- Joins one brush of a wind generator's slip ring gear to its phase terminal, and closes the back of the brush's box.
- Positions are in mm from the brush's axis, positive toward the terminal.
- It lies on the rear face of a plastic holder, in a bay 9.6 wide. Lengthwise there is room from −14 to +30.
- At 0, a spring 5.5 across (0.4 wire) pushes it away from the holder with 2.3 N. The brush's insulated pigtail passes through the spring, then loops back with an 8 mm radius to be soldered on.
- At +21, an M3 brass stud goes through the holder; its head is soldered to this part.
- On the negative side, a 0.25 mm² wire to a lamp board is soldered to two of the three.
- Current 6 A; condensation and brush dust.
- Three per machine, so 6,000 a year.

One flat piece can be spring seat, conductor and solder terminal at once. Brass conducts well enough, solders easily and blanks cleanly. Tinning keeps it solderable and protects it from damp.

- The strip is 33 × 9 × 1 mm, which leaves 0.3 mm a side in its bay. The bay's walls thus keep it from turning when the stud's nut is tightened.
- The eye at 0 is 3.2 mm wide: it passes the pigtail, while the 5.5 mm spring still lands on metal all round.
- The pigtail's 1.5 mm solder hole is at +16, exactly two loop radii away, so the wire arrives without a kink.
- The spring bends the strip about its stud. At the solder hole this gives 2.3 N × 16 mm / (7.5 × 1² / 6 mm³) = 29 MPa, which is low for brass.
- The 6 A run only from that hole to the stud. Beside the stud, 5.8 mm² remain, or about 1 A/mm².
- A 1 mm hole at −4.5 takes the lamp board's wire. All three strips have it, so one die makes them all.

CAD program (CadQuery, mm):

```python
"""Terminal strip."""

import cadquery as cq

STRIP_T = 1
STRIP_W = 9
STUD_Y = 21
STRIP_Y, STRIP_L, STRIP_CORNER, STRIP_HOLE, STRIP_EYE, SENSE_Y, SENSE_HOLE = 9, 33, 1, 3.2, 3.2, -4.5, 1
PIGTAIL_D = 1.5
PIGTAIL_R = 8

result = (
    cq.Workplane("XY")
    .center(STRIP_Y, 0)
    .rect(STRIP_L, STRIP_W)
    .extrude(STRIP_T)
    .edges("|Z")
    .fillet(STRIP_CORNER)
)

holes = (
    cq.Workplane("XY")
    .circle(STRIP_EYE / 2)
    .moveTo(2 * PIGTAIL_R, 0)
    .circle(PIGTAIL_D / 2)  # the pigtail is soldered in here
    .moveTo(SENSE_Y, 0)
    .circle(SENSE_HOLE / 2)  # and the lamp board's wire here
    .moveTo(STUD_Y, 0)
    .circle(STRIP_HOLE / 2)
    .extrude(STRIP_T)
)

result = result.cut(holes)
```
